Four motor wires leave a servo motor through a slot in its aluminium frame. Seal the wires and the slot against oil mist, dust and water jets (IP55), and keep the metal edge off the insulation.

Distances are from the motor's axis, outward.

- Outer face of the frame: 30 mm. Bore inside: radius 26 mm.
- Slot: 13.6 x 3.2 mm with round ends, long side across the motor's axis. From 28.8 mm outward it widens to 16.6 x 4.4.
- Wires: 1.9 mm across, in one row at 3.1 mm pitch.
- It goes in from outside, along the wires. Epoxy is then poured behind it and must not leak out; the resin also takes any pull on the wires.
- A bearing bracket slides into the bore later. Its spigot has a gap 22 mm wide at the slot, for the resin behind the bush. The room inside radius 26 is the resin's, so the bush is made to end there.
- 80 C. 50,000 a year.

Rubber that is larger than its slot, with holes smaller than the wires, seals both at once. The bush is 0.1 mm oversize all round its sides, and its holes are 1.7 mm for 1.9 mm wires. Beside a wire, that squeezes the head by about a seventh and the narrower neck by about a quarter. It also holds the liquid resin back.

NBR is chosen for the oil. The bush is compression moulded, parted under its head, where the shape steps anyway.

The head sits on the slot's step, so the bush cannot be pushed through into the motor. It stands 0.4 mm out of the frame with a rounded edge, and the wires bend over rubber instead of aluminium. The inner end is hollowed to a 26 mm radius, flush with the bore as moulded. Rubber keeps its volume: the slot and the wires squeeze the neck's section from 35.4 to 30.0 mm2, so over its 3.1 mm the inner end can bulge inward by up to about 0.6 mm. The resin is poured round that bulge, and the bracket's gap clears it. Between two holes 1.4 mm of rubber remains.

CAD program (OpenSCAD, mm):

```openscad
// Power bush. Is pressed into the frame's slot, down to its head; z points out along the wires, from the motor's axis.

$fn = 96;

FRAME = 60;
CORE_D = 52;
POWER_BUSH_L = 16.6;
POWER_BUSH_W = 4.4;
POWER_BUSH_PROUD = 0.4;
// the bush's head sits on a step in the slot
POWER_HEAD_T = 1.2;
POWER_SLOT_L = 13.6;
POWER_SLOT_W = 3.2;
POWER_WIRE_D = 1.9;
POWER_PITCH = 3.1;
BUSH_SQUEEZE = 0.1;  // on each face, outside and in the holes: beside a wire, a seventh of the rubber in the head and a quarter in the neck
HEAD_FILLET = 0.35;
eps = 0.01;

function row(count, pitch) = [for (k = [0 : count - 1]) (k - (count - 1) / 2) * pitch];

POWER_WIRES_X = row(4, -POWER_PITCH);  // U, V, W, earth
POWER_STEP_Y = FRAME / 2 - POWER_HEAD_T;
POWER_SLOT_Y = sqrt(pow(CORE_D / 2, 2) - pow(POWER_SLOT_L / 2 + BUSH_SQUEEZE, 2));  // where the slot's ends meet the bore

module slot(l, w) {
    hull()
        for (side = [-1, 1])
            translate([side * (l - w) / 2, 0])
                circle(d = w);
}

// a slot-shaped block with its top edge rounded
module rounded_slot(l, w, h, r) {
    hull()
        for (side = [-1, 1])
            translate([side * (l - w) / 2, 0, 0])
                rotate_extrude()
                    polygon(concat(
                        [[0, 0], [w / 2, 0]],
                        [for (a = [0 : 5 : 90]) [w / 2 - r + r * cos(a), h - r + r * sin(a)]],
                        [[0, h]]
                    ));
}

module neck() {
    difference() {
        translate([0, 0, POWER_SLOT_Y - 1])
            linear_extrude(POWER_STEP_Y - POWER_SLOT_Y + 1 + eps)
                slot(POWER_SLOT_L + 2 * BUSH_SQUEEZE, POWER_SLOT_W + 2 * BUSH_SQUEEZE);
        // flush with the bore
        rotate([90, 0, 0])
            cylinder(d = CORE_D, h = 2 * POWER_BUSH_W, center = true, $fn = 720);
    }
}

module head() {
    translate([0, 0, POWER_STEP_Y])
        rounded_slot(POWER_BUSH_L + 2 * BUSH_SQUEEZE, POWER_BUSH_W + 2 * BUSH_SQUEEZE,
                     POWER_HEAD_T + POWER_BUSH_PROUD, HEAD_FILLET);
}

difference() {
    union() {
        neck();
        head();
    }
    for (x = POWER_WIRES_X)
        translate([x, 0, FRAME / 2])
            cylinder(r = POWER_WIRE_D / 2 - BUSH_SQUEEZE, h = FRAME / 2, center = true);
}
```
